The middle deck of a cabinet needs a support at each end, between a front and a rear post 358 mm apart. Measured from the lower edge of the deck's 32 mm high side flange and from midway between the posts, two M4 screws come through that flange 12 mm up and 160 mm to front and rear; behind it there are 17.8 mm to the side panel, which closes off all access and has edge flanges that stand 5.3 mm in from its inner face beside each post. Each support carries about 140 N indoors, and 20,000 are made a year.

Nobody can hold a nut behind the closed side, so the threads must be captive. The bearer is a channel of 1.2 mm DC01 with its web toward the deck and two 6.2 mm holes for M4 rivet nuts. The nut heads stand 0.5 mm proud, so the channel is 17.3 mm deep and uses the remaining space.

It is 32 mm high, like the deck's flange, and 358 mm long, to be welded between the posts. The screws sit only 19 mm from the posts, so 70 N at each bends it with just 1.3 Nm.

Notches 6 mm deep and 2 mm long at the ends of both channel flanges clear the panel's edges. At 20,000 a year a progressive die cuts, pierces and folds it in one pass. Powder coat follows after welding.

The model, in CadQuery:

```python
"""Deck bearer."""

import cadquery as cq

WIDTH = 850
DEPTH = 400
PROUD = 1  # of the top over the posts
EDGE = 20
TUBE = 20
SKIN = 0.7
X_OUT, Y_OUT = WIDTH / 2 - PROUD, DEPTH / 2 - PROUD
X_IN, Y_IN = X_OUT - TUBE, Y_OUT - TUBE
SIDES = (-1, 1)
NUT_HOLE = 6.2
NUT_HEAD = 0.5
PANEL_FLANGE = 6
MIDDLE_X = X_IN + 1.5
STEP = 12
DECK_H = EDGE + STEP
BEARER, BEARER_X = 1.2, MIDDLE_X + NUT_HEAD  # sheet and face of the middle deck's bearers
DECK_SCREW_Y, DECK_SCREW_Z = 160, 12

reach = X_OUT - SKIN - BEARER_X

# channel, bent at an inside radius of its thickness
bearer = (
    cq.Workplane("XZ")
    .moveTo(-reach, 0)
    .lineTo(-2 * BEARER, 0)
    .tangentArcPoint((2 * BEARER, 2 * BEARER))
    .lineTo(0, DECK_H - 2 * BEARER)
    .tangentArcPoint((-2 * BEARER, 2 * BEARER))
    .lineTo(-reach, DECK_H)
    .lineTo(-reach, DECK_H - BEARER)
    .lineTo(-2 * BEARER, DECK_H - BEARER)
    .tangentArcPoint((BEARER, -BEARER))
    .lineTo(-BEARER, 2 * BEARER)
    .tangentArcPoint((-BEARER, -BEARER))
    .lineTo(-reach, BEARER)
    .close()
    .extrude(Y_IN, both=True)
)

notches = (  # room for the panel's flanges
    cq.Workplane("XY")
    .pushPoints([(-reach, s * Y_IN) for s in SIDES])
    .box(2 * PANEL_FLANGE, 4, DECK_H, centered=(True, True, False))
)
screw_holes = (
    cq.Workplane("YZ")
    .pushPoints([(s * DECK_SCREW_Y, DECK_SCREW_Z) for s in SIDES])
    .circle(NUT_HOLE / 2)
    .extrude(-BEARER)
)

result = bearer.cut(notches).cut(screw_holes)
```
